- Left half, seen from the front, of the cover over a capping head.
- Datum: middle of the tool row, on the head's base plate; X right, Y rear, Z up.
- Other half: meets it at X 34, where the section spans Y −93 to 90 and Z −18 to 99.
- Head block: left face at X −40, with M3 threads at Y ±35, Z 7. The cover comes off to the left.
- Inside: motors up to Z 66; a board at Z 76, Y ±60, with leads looping out to X −49 and up to Z 92.
- Carrying shaft, 20 mm square, centred at X 33, Z 10: passes through front and rear. Toward the rear it flares to 23 mm wide at Y 85, and from Y 89 on it stands from Z −7 to 26. The head slides off it to the front with the cover on. Above it at the rear, a plug up to Z 68.
- Tools, guide rods and a feed screw at X −20 pass down within Y ±66. A sensor's cable moves up and down at (4, −78).
- No load but handling; disinfectant. 100 a year.

The hood is a deep box with openings on three sides, inner screw wells and two chins that hang below its floor. A mould would need slides for most of these. At 100 a year it is printed in PA12 powder, then filled, sanded and painted.

Walls are 3 mm. The left side stands at X −67, which leaves the motor leads room to loop round the board. Outer edges are rounded 11 mm, and the sides lean in slightly away from the seam.

Two screws hold it. Their wells run from the outer face down to a 3 mm floor against the block, so the heads sit 24 mm deep, out of sight, and the hood bears on metal.

Front and rear have cut-outs for the shaft, the rear one tall enough for the plug. The floor is open from the seam to X −26 and over Y ±68, for tools, rods and feed screw. A notch, from X −5 and Y −86 on, lets the sensor's cable move. It runs rearward into the floor's opening and, through the front chin, to the seam, so the cover comes off to the left with the cable plugged in. A notch closed all round would hold the cover on: a strip of 2.4 mm would part it from the opening, and the chin would bar the way to the seam. If the cable leads forward below the cover, hold it down under the chin's front edge, at Z −38, while the cover slides off.

This costs the front chin its rear wall, and all but a rim of about 6 mm of its floor and end. From the front it looks whole; from below and behind, one sees into the other half's chin. A shallow groove runs across the chin's front and round its left corner.

CAD program (build123d, mm):

```python
"""Left hood."""

import math
from build123d import *

UP = (0, 0, 1)
LEFT = (-1, 0, 0)
RIGHT = (1, 0, 0)
REAR = (0, 1, 0)
SEAM = 0.3
DRAFT = 0.7
EJECTOR_X = -20
BLOCK_TOP = 26
BLOCK_LEFT = -40
BLOCK_RIGHT = 52
SHAFT_X = 33
SHAFT_W = 20
ARM_BOTTOM = -7
DSUB_Z = 24
HOOD_PLAN = [(-67, -60), (-3, -93), (83, -93), (83, 90), (-3, 90), (-67, 50)]
HOOD_BOTTOM, HOOD_TOP, HOOD_R, HOOD_WALL, HOOD_SEAM, HOOD_BEVEL = -18, 99, 11, 3, 34, (18, 24)
HOOD_SCREWS = [(-35, 7), (35, 7)]
CHIN_LEFT, CHIN_RIGHT, CHIN_BOTTOM, CHIN_SEAM_Z, CHINS_Y = 14, 42, -38, -33.5, ((-92.5, -69), (69, 86))
LASER_WAY, LASER_NOTCH = (4, -78), (18, 16)


def facing(point, out, along=None):
    """A place on a face whose normal is out."""
    return Location(Plane(origin=point, z_dir=out, x_dir=along or (REAR if out in (LEFT, RIGHT) else RIGHT)))


def plan(z):
    return Plane.XY.offset(z)


def front(y):
    return Plane.XZ.offset(-y)


def side(x):
    return Plane.YZ.offset(x)


def outline(plane, *corners):
    """A sketch through corners; a third number rounds a corner."""
    with BuildSketch(plane) as sketch:
        with BuildLine():
            Polyline(*[c[:2] for c in corners], close=True)
        make_face()
        for c in corners:
            if len(c) > 2 and c[2] > 0:
                fillet(sketch.vertices().sort_by_distance((c[0], c[1], 0))[0], c[2])
    return sketch.sketch


def oblong(plane, u0, u1, v0, v1, r=0):
    return outline(plane, (u0, v0, r), (u1, v0, r), (u1, v1, r), (u0, v1, r))


def block(x0, x1, y0, y1, z0, z1, r=0, mode=Mode.ADD):
    extrude(oblong(plan(z0), x0, x1, y0, y1, r), z1 - z0, dir=UP, mode=mode)


def pocket(x0, x1, y0, y1, z0, z1, r=0):
    block(x0, x1, y0, y1, z0, z1, r, Mode.SUBTRACT)


def holes(points, out, d, depth, cbore=None, sink=0):
    """Holes into a face, with a counterbore (diameter, depth) or a 90 degree countersink (diameter)."""
    down = (Align.CENTER, Align.CENTER, Align.MAX)
    with Locations(*[facing(p, out) for p in points]):
        Cylinder(d / 2, depth, align=down, mode=Mode.SUBTRACT)
        if cbore:
            Cylinder(cbore[0] / 2, cbore[1], align=down, mode=Mode.SUBTRACT)
        if sink:
            Cone(d / 2, sink / 2, (sink - d) / 2, align=down, mode=Mode.SUBTRACT)


def lean(length, angle=DRAFT):
    return length * math.tan(math.radians(angle))


def drafted(sketch, length, way, mode=Mode.ADD):
    """A boss or a recess with leaning sides: it narrows along its way."""
    extrude(sketch, length, dir=way, taper=DRAFT, mode=mode)


HOOD_LEFT, HOOD_RIGHT, HOOD_FRONT, HOOD_REAR = HOOD_PLAN[0][0], HOOD_PLAN[2][0], HOOD_PLAN[2][1], HOOD_PLAN[3][1]


def hood_form(way, inset):
    """The half of the hood that lies left (-1) or right (1) of its seam, with a chin at its front and at its rear."""
    def inward(x):
        return lean(way * (x - HOOD_SEAM))

    start, end = HOOD_SEAM - way * 15, HOOD_LEFT if way < 0 else HOOD_RIGHT
    corners = [(x, y) for x, y in HOOD_PLAN[3:] + HOOD_PLAN[:3] if way * (x - HOOD_SEAM) > 0]
    corners = [(start, HOOD_REAR), *corners, (start, HOOD_FRONT)]
    profile = [(start, HOOD_BOTTOM + inward(start)), (end, HOOD_BOTTOM + inward(end)), (end, HOOD_TOP - inward(end)), (start, HOOD_TOP - inward(start))]
    if way > 0:
        profile[2:3] = [(end, HOOD_TOP - HOOD_BEVEL[1]), (end - HOOD_BEVEL[0], HOOD_TOP - inward(end - HOOD_BEVEL[0]))]
    with BuildPart() as form:
        extrude(outline(plan(0), *[(x, y - inward(x) * math.copysign(1, y)) for x, y in corners]), 2 * HOOD_TOP, both=True)
        extrude(outline(front(0), *profile), 100, both=True, mode=Mode.INTERSECT)
        if inset:
            offset(amount=-inset, kind=Kind.INTERSECTION)
        fillet(form.edges(), HOOD_R - inset)
        for y0, y1 in CHINS_Y:
            chin = outline(side(HOOD_SEAM), (y0 + inset, HOOD_BOTTOM + 7), (y0 + inset, CHIN_BOTTOM + inset, 4 - inset), (y1 - inset, CHIN_BOTTOM + inset, 4 - inset), (y1 - inset, HOOD_BOTTOM + 7))
            drafted(chin, abs((CHIN_LEFT if way < 0 else CHIN_RIGHT) - HOOD_SEAM) - inset, (way, 0, 0))
        split(bisect_by=side(HOOD_SEAM + way * SEAM / 2), keep=Keep.TOP if way > 0 else Keep.BOTTOM)
    return form.part


def hood_wells(way, wall=0):
    """The screws' wells, down to the head block; with a wall, their outsides."""
    face, end = (BLOCK_LEFT, HOOD_LEFT) if way < 0 else (BLOCK_RIGHT, HOOD_RIGHT)
    floor, r = face + way * (HOOD_WALL if not wall else 0), 4 + wall
    with BuildPart() as wells:
        with Locations(*[facing((floor, y, z), (way, 0, 0)) for y, z in HOOD_SCREWS]):
            Cone(r, r + lean(abs(end - floor)), abs(end - floor) - wall / 2, align=(Align.CENTER, Align.CENTER, Align.MIN))
    return wells.part


def hood_half(way):
    out, edge = (way, 0, 0), abs(SHAFT_X + way * (SHAFT_W / 2 + 1) - HOOD_SEAM)
    with BuildPart() as hood:
        add(hood_form(way, 0))
        add(hood_form(way, HOOD_WALL), mode=Mode.SUBTRACT)
        add(hood_wells(way, 2.2))
        add(hood_wells(way), mode=Mode.SUBTRACT)
        holes([((BLOCK_LEFT if way < 0 else BLOCK_RIGHT) + way * HOOD_WALL, y, z) for y, z in HOOD_SCREWS], out, 3.8, HOOD_WALL)
        drafted(oblong(side(HOOD_SEAM), HOOD_FRONT - 1, HOOD_FRONT + 5, -2, SHAFT_W + 2), edge, out, Mode.SUBTRACT)  # the shaft's front end
        drafted(oblong(side(HOOD_SEAM), HOOD_REAR - 5, HOOD_REAR + 1, ARM_BOTTOM - 1, BLOCK_TOP + DSUB_Z + 19), edge + 1.5, out, Mode.SUBTRACT)  # the shaft's seat and its plug
        with BuildSketch(plan(CHIN_SEAM_Z)):  # the seam round the front chin
            add(oblong(Plane.XY, CHIN_LEFT - 1, CHIN_RIGHT + 1, CHINS_Y[0][0] - 1, CHINS_Y[0][1] + 1))
            offset(amount=-1.7, mode=Mode.SUBTRACT)
        extrude(amount=0.6, mode=Mode.SUBTRACT)
        if way < 0:  # spindles, rods and screw
            drafted(oblong(side(HOOD_SEAM), -68, 68, HOOD_BOTTOM - 1, HOOD_BOTTOM + HOOD_WALL + 3), HOOD_SEAM - EJECTOR_X + 6, out, Mode.SUBTRACT)
    return hood.part


with BuildPart() as hood:
    add(hood_half(-1))
    (x, y), (length, width) = LASER_WAY, LASER_NOTCH
    # the notch runs on into the floor's opening and, through the front chin, to the seam: the hood comes off past the plugged-in cable
    pocket(x - length / 2, HOOD_SEAM + 5, y - width / 2, CHINS_Y[0][1] + 6, CHIN_BOTTOM - 1, HOOD_BOTTOM + 8, 3)

result = hood.part
```
